- A motor hangs under the tilting plate of a fruit-picking arm. Its cable must be held near the plug, so that the plug never flexes.
- Datum: the motor's axis, at the plate's underside.
- Plug: 51 mm inward from the axis and 183 mm down. The 13 mm cable leaves it upward, leaning 30° to the rear.
- Hold the cable's middle 91 mm inward, 58 mm to the rear and 82 mm down.
- The plate is 12 mm thick. It reaches 50 mm inward and 75 mm to the rear of the axis.
- Keep clear of the gearhead, 40 mm in radius about the axis.
- Two motors are arranged so that the cable leans the opposite way across the holder; one piece should suit both.
- Load: a 50 N tug. Outdoors, always moving. Six per year.

The holding point lies beyond the plate's edge and well below it, so an L-shaped strip reaches it: 3 mm 5052, 28 mm wide, bent once. The foot is 84 mm long, 50 mm of it under the plate, and takes two M5 screws 25 mm apart, which stop it from turning. Its near edge passes the gearhead with 4 mm to spare. The leg hangs down 96 mm.

A 50 N tug square to the leg gives 50 × 82 / 42 mm³ = 98 MPa at the bend, about half of what the sheet stands. Toward the motor, the same moment runs on along the foot to the first screw, whose 5.5 mm hole leaves 34 mm³: 121 MPa, still under two thirds.

The cable tie passes through two 5 mm holes, 18 mm apart, on a line square to the leaning cable. A second pair is slanted the other way, so the same arm serves both motors. It is tumbled after cutting, because a sharp edge would saw through a moving cable.

The part in CadQuery (millimetres):

```python
"""Cable arm. Holds a motor's cable on the tilting plate (the cradle), so that its plug takes no flexing; it has tie holes for either motor.
The plate's underside is z = 52, and the motor's axis stands at y = 250 and x = 58, or x = -58 for the other motor; inward is -y."""

from math import cos, radians, sin
import cadquery as cq

BEND_R = {1.5: 2, 2: 2, 3: 4, 4: 5, 5: 8, 6: 9, 10: 12}  # inside radius by thickness
CLEAR = {2: 2.4, 3: 3.4, 4: 4.5, 5: 5.5, 6: 6.6, 8: 9, 10: 11, 12: 13.5, 14: 15, 16: 16.5}
BRACKET_T = 3
CRADLE_N = 52
CABLE_ARM, CABLE_ARM_W, CABLE_ARM_BOLTS, PLUG_LEAN = (-133, 166, -30), 28, (215, 240), 30  # CABLE_ARM: a place along the plate, not used here; y of the leg's face on which the cable lies; z of the tie

_, v, n = CABLE_ARM
end = CABLE_ARM_BOLTS[1] + 10
bend = BEND_R[BRACKET_T] + BRACKET_T  # outside radius

result = (
    cq.Workplane("YZ")
    .moveTo(end, CRADLE_N)
    .lineTo(v + bend, CRADLE_N)
    .tangentArcPoint((v, CRADLE_N - bend), relative=False)
    .lineTo(v, n - 14)
    .lineTo(v + BRACKET_T, n - 14)
    .lineTo(v + BRACKET_T, CRADLE_N - bend)
    .tangentArcPoint((v + bend, CRADLE_N - BRACKET_T), relative=False)
    .lineTo(end, CRADLE_N - BRACKET_T)
    .close()
    .extrude(CABLE_ARM_W / 2, both=True)
    # bolt holes
    .copyWorkplane(cq.Workplane("XY", origin=(0, 0, CRADLE_N)))
    .pushPoints([(0, b) for b in CABLE_ARM_BOLTS])
    .circle(CLEAR[5] / 2)
    .cutBlind(-BRACKET_T)
    # tie holes
    .copyWorkplane(cq.Workplane("XZ", origin=(0, v, n)))
    .rarray(18 * cos(radians(PLUG_LEAN)), 18 * sin(radians(PLUG_LEAN)), 2, 2)
    .circle(5 / 2)
    .cutBlind(-BRACKET_T)
)
```
